Design the floor of a quadcopter's body, which also clamps four arms from above. The origin is the hub's centre and the nose points to -x; sizes are in mm.

- Arms: 14 wide, at 45 degrees beneath the floor. M4 bolts 51.5 out enter nuts with a 6 shank and 9.5 flange. The nuts must stay put when the bolts are out.
- Controller screws: M3 at (±15.25, ±15.25), in nuts with a 4.2 shank and a flange 5.5 wide and 1.5 high. The boards need these nuts nearly flush.
- Locating pins: 3 diameter, at (±8, ±21).
- Standoffs: 5 diameter, M3, at (±31, ±18), (-92, ±16.5) and (97, ±15.25), tightened to 0.6 N m.
- Camera plates: tabs 6.5 x 2 at (-95, ±11.5), without rattle.
- Electronics: M2 on a 20 square at x = -58, and on 20 to 25.5 squares at x = 58.
- Thrust: 38 N upward on each arm, 201 out. Arm roots start 10 out.
- Yearly need: 2,000.

One 3 mm plate, drilled and routed from quasi-isotropic T700 sheet, joins hub, nose and tail. Four lobes, 14 mm wide, cover the arms to 60.5 mm out.

In the worst case an arm bears on the lobe's tip. The force there is 38 x 191 / 50.5 = 144 N, 9 mm outside the bolt, and the nut's hole leaves 8 mm of width: 1,300 / (8 x 3²/6) = 108 MPa, against 550 MPa.

All nuts press in from above, so the bolts draw them into the plate. The controller nuts sit in 1.2 mm counterbores and stand only 0.3 mm proud. Nut seats have a 0.3 mm lead-in.

The standoff holes have no chamfer, because the seat around a 3.2 mm hole is already narrow. Tab slots have 0.05 mm of play and relieved corners, so the tabs bear on flat ends. Diagonal slots at the rear take both M2 squares; the front has round holes. Windows lighten the floor between the fixings.

The model, in CadQuery:

```python
"""Middle plate. The floor of the body, with a lobe over each arm."""

import math
import cadquery as cq

MIDDLE_T = 3
CAMERA_T = 2
CORNER_R = 0.8
NOTCH_R = 1.5
WINDOW_R = 1.1
LEAD_IN = 0.3
M2_CLEAR = 2.2
M3_CLEAR = 3.2
ARM_ANGLE = 45
ARM_W = 14
BOLT_R = 51.5
LOBE_R = 60.5
LOBE_CHAMFER = 1.5
LOBE_ROOT_R = 47.5
HUB_X = 37
HUB_Y = 27
HUB_FLAT = 2
SHOULDER_Y = 17
STACK_PITCH = 30.5  # standard controller stack, M3
PIN_X, PIN_Y = 8, 21
FRONT_X, FRONT_Y = -92, 16.5
CENTRE_X, CENTRE_Y = 31, 18
REAR_X, REAR_Y = 97, 15.25
ARM_NUT_HOLE_D, STACK_NUT_HOLE_D = 6, 4.2
STACK_NUT_SINK_D, STACK_NUT_SINK = 5.8, 1.2
MIDDLE_NOSE = [(-94, 4.5), (-102, 9), (-102, 15), (-93.5, 20), (-88.5, 20), (-83, 14.5), (-77.5, 14.5), (-75.5, 16), (-72, 16), (-70, 14.5), (-39.5, 14.5), (-HUB_X, SHOULDER_Y)]
MIDDLE_TAIL = [(HUB_X, 16.5), (45.5, 16.5), (48, 14), (67.5, 14), (72, 18.5), (98.5, 18.5), (101, 16), (101, 12), (REAR_X, 8)]
FRONT_BAY_X, REAR_BAY_X = -58, 58
BAY_PITCHES = (20, 25.5)  # standard M2 patterns of receivers and video transmitters
TIE_X, TIE_Y = -73.8, 12.5  # holes for a cable tie
FRONT_VENT = [(-75, 4), (-73, 6.5), (-68, 6.5), (-66, 4.7), (-44, 4.7), (-41, 2), (-73, 2)]
REAR_VENT_X, REAR_VENT_Y, REAR_VENT_L, REAR_VENT_W = 55, 4.2, 21, 5.5
TAB_L = 6.5
TAB_PLAY = 0.05  # the slots are finished to the gauged sheet
LOW_TAB_X = -3
TAB_RELIEF_R = 1
CAMERA_W = 19  # standard micro camera
INSERT_FLANGE_T = 1
CAMERA_Y = CAMERA_W / 2 + INSERT_FLANGE_T
SIN, COS = math.sin(math.radians(ARM_ANGLE)), math.cos(math.radians(ARM_ANGLE))


def on_hub(along, across):
    """A point of the rear right arm, in the frame's x and y."""
    return along * COS - across * SIN, along * SIN + across * COS


def pair(x, y):
    return [(x, y), (x, -y)]


def four(x, y):
    return [(x, y), (-x, y), (-x, -y), (x, -y)]


def both_sides(side):
    return side + [(x, -y) for x, y in side[::-1] if y]


def other_side(points):
    return [(x, -y) for x, y in points]


def other_end(points):
    return [(-x, y) for x, y in points[::-1]]


BOLTS = four(*on_hub(BOLT_R, 0))
STACK = four(STACK_PITCH / 2, STACK_PITCH / 2)
PINS = four(PIN_X, PIN_Y)
CENTRE_POSTS = four(CENTRE_X, CENTRE_Y)
END_POSTS = pair(FRONT_X, FRONT_Y) + pair(REAR_X, REAR_Y)
POSTS = CENTRE_POSTS + END_POSTS
FRONT_BAY_HOLES = [(FRONT_BAY_X + x, y) for x, y in four(BAY_PITCHES[0] / 2, BAY_PITCHES[0] / 2)] + pair(TIE_X, TIE_Y)
LOBE_HEEL = (HUB_X, HUB_X - ARM_W / 2 / SIN)
LOBE = [(HUB_FLAT, HUB_Y), on_hub(LOBE_ROOT_R, ARM_W / 2), on_hub(LOBE_R - LOBE_CHAMFER, ARM_W / 2), on_hub(LOBE_R, ARM_W / 2 - LOBE_CHAMFER),
        on_hub(LOBE_R, LOBE_CHAMFER - ARM_W / 2), on_hub(LOBE_R - LOBE_CHAMFER, -ARM_W / 2), LOBE_HEEL]


def rounded(points, outer_r, inner_r):
    """A polygon whose outward corners have one radius and whose inward corners have another."""
    corners = list(zip(points[-1:] + points[:-1], points, points[1:] + points[:1]))
    if sum(a[0] * b[1] - b[0] * a[1] for a, b, _ in corners) < 0:
        return rounded(points[::-1], outer_r, inner_r)
    wire = cq.Wire.makePolygon([cq.Vector(x, y) for x, y in points], close=True)
    for radius, way in ((outer_r, 1), (inner_r, -1)):
        at = [b for a, b, c in corners if way * ((b[0] - a[0]) * (c[1] - b[1]) - (b[1] - a[1]) * (c[0] - b[0])) > 1e-6]
        if radius and at:
            wire = wire.fillet2D(radius, [v for v in wire.Vertices() if any(math.dist((v.X, v.Y), p) < 1e-4 for p in at)])
    return wire


def outline(points):
    return rounded(points, CORNER_R, NOTCH_R)


def window(points):
    return rounded(points, WINDOW_R, CORNER_R)


def pointed_window(length, width):
    return window(both_sides([(-length / 2, 0), (width / 2 - length / 2, width / 2), (length / 2 - width / 2, width / 2), (length / 2, 0)]))


def tab_slots(x):
    """The two slots that fit the camera plates' tabs, relieved at their corners so that the tabs bear on flat ends."""
    end, side = (TAB_L + TAB_PLAY) / 2, (CAMERA_T + TAB_PLAY) / 2
    middle, inner = end - TAB_RELIEF_R, end - 2 * TAB_RELIEF_R
    top = side + TAB_RELIEF_R
    slot = (
        cq.Workplane("XY")
        .moveTo(end, -side)
        .lineTo(end, side)
        .threePointArc((middle, top), (inner, side))
        .lineTo(-inner, side)
        .threePointArc((-middle, top), (-end, side))
        .lineTo(-end, -side)
        .threePointArc((-middle, -top), (-inner, -side))
        .lineTo(inner, -side)
        .threePointArc((middle, -top), (end, -side))
        .close()
        .extrude(MIDDLE_T)
    )
    right, left = pair(FRONT_X + x, CAMERA_Y + CAMERA_T / 2)
    return slot.translate((*right, 0)).add(slot.translate((*left, 0))).combine()


near, far = (pitch / 2 for pitch in BAY_PITCHES)
mid = (near + far) / 2
slot_length = math.hypot(far - near, far - near) + M2_CLEAR
rear_vent = pointed_window(REAR_VENT_L, REAR_VENT_W)
profile = [
    outline(both_sides(MIDDLE_NOSE + other_end(LOBE) + LOBE + MIDDLE_TAIL)),
    window(FRONT_VENT),
    window(other_side(FRONT_VENT)),
] + [rear_vent.translate(cq.Vector(x, y, 0)) for x, y in pair(REAR_VENT_X, REAR_VENT_Y)]

plate = (
    cq.Workplane("XY")
    .newObject(profile)
    .toPending()
    .extrude(MIDDLE_T)
    .cut(tab_slots(LOW_TAB_X))
    .faces(">Z")
    .workplane(origin=(0, 0, MIDDLE_T))
    .pushPoints([(REAR_BAY_X + mid, mid), (REAR_BAY_X - mid, -mid)])
    .slot2D(slot_length, M2_CLEAR, 45)
    .cutThruAll()
    .pushPoints([(REAR_BAY_X - mid, mid), (REAR_BAY_X + mid, -mid)])
    .slot2D(slot_length, M2_CLEAR, -45)
    .cutThruAll()
    .pushPoints(POSTS + PINS)
    .hole(M3_CLEAR)
    .pushPoints(FRONT_BAY_HOLES)
    .hole(M2_CLEAR)
    .pushPoints(BOLTS)
    .hole(ARM_NUT_HOLE_D)
    .pushPoints(STACK)
    .cboreHole(STACK_NUT_HOLE_D, STACK_NUT_SINK_D, STACK_NUT_SINK)
)

# The round edges of the nut holes at the top
plate = (
    plate.faces(">Z")
    .edges("%CIRCLE")
    .filter(lambda e: e.radius() > STACK_NUT_SINK_D / 2 - 1e-4)
    .chamfer(LEAD_IN)
)

result = plate
```
